- Job: in an end cover, it keeps two crossing air ways apart and tight, between the cover's pocket floor and a loose metal plate.
- Datum: midway between two piston bores, whose centres are at (±15, 0); sizes in mm.
- Air way A runs (-24, 14.5), (-18.5, 6), (11.5, 6). Air way B runs (24, 14.5), (18.5, 6), (18.5, -6), (-11.5, -6). Both are 4 wide.
- The plate has a 3 mm hole at both ends of each way.
- Pocket: 22.6 wide round both bore centres, with arms 9 wide to the outer ends of the ways. Height left under the plate: 1.58.
- A rib on the floor, 3.6 wide and 1.2 high, runs from (-15, 0) to (12.5, 0), the centres of its round ends.
- From the other side, O-rings of 19.5 mean diameter round each bore press on the plate.
- Either way may hold 0.6 MPa while the other is empty. Oily air.
- 300 a year.

One flat piece can seal both air ways, and it cannot be fitted in the wrong order. It is laser-cut from 2 mm nitrile sheet, which resists the oil. Pressed to 1.58 mm, it is squeezed by 21%.

A band 2 mm wide follows each side of each air way. Squeezed, it spreads to about 2.5 mm, or 0.27 mm a side. The plate's holes are 0.5 mm from the bands, so they stay open. A band 4 mm wide would spread 0.53 mm a side and reach them.

The two inner bands lie 4 mm apart with the 3.6 mm rib between them. That leaves 0.2 mm of play, which the spreading rubber closes, so the rib holds whichever band the air pushes inward. It also locates the seal.

A rim 20 mm wide overall runs round both bore centres and supports the plate against the O-rings. Beyond way B's upright run, the end is left solid.

The part in CadQuery (millimetres):

```python
"""Passage seal. The brief's datum lies at (0, 16) here: the origin is 16 mm below it."""

import math

import cadquery as cq

SIDES = (-1, 1)
BORE_Y = 15
BORE_Z = 16
GALLERY_Y = 24
PORT_Z = 30.5
BORES = [(s * BORE_Y, BORE_Z) for s in SIDES]
SEAL_T = 2
CHANNEL_W = 4
CHANNEL_KNEE = 18.5
CHANNEL_END = 11.5
CHANNEL_RISE = 6
CHANNELS = [[(s * GALLERY_Y, PORT_Z), (s * CHANNEL_KNEE, BORE_Z + CHANNEL_RISE),
             *[(CHANNEL_KNEE, BORE_Z - CHANNEL_RISE)] * (s > 0), (-s * CHANNEL_END, BORE_Z - s * CHANNEL_RISE)] for s in SIDES]
SEAL_BAND = 2
SEAL_RIM_D = 2 * (CHANNEL_RISE + SEAL_BAND) + CHANNEL_W


def bar(a, b, width):
    """A slot from a to b."""
    angle = math.degrees(math.atan2(b[1] - a[1], b[0] - a[0]))
    return (
        cq.Workplane("XY")
        .center((a[0] + b[0]) / 2, (a[1] + b[1]) / 2)
        .slot2D(math.dist(a, b) + width, width, angle)
        .extrude(SEAL_T)
    )


def channels(margin=0):
    body = cq.Workplane("XY")
    for way in CHANNELS:
        for a, b in zip(way, way[1:]):
            body = body.union(bar(a, b, CHANNEL_W + 2 * margin))
    return body


bore = cq.Workplane("XY").center(*BORES[0]).circle(SEAL_RIM_D / 2 - SEAL_BAND).extrude(SEAL_T)
window = cq.Workplane("XY").center(0, BORE_Z).rect(2 * BORE_Y, 2 * CHANNEL_RISE).extrude(SEAL_T)

result = (
    bar(*BORES, SEAL_RIM_D)
    .cut(bore)
    .cut(window)
    .union(channels(SEAL_BAND))
    .cut(channels())
)
```
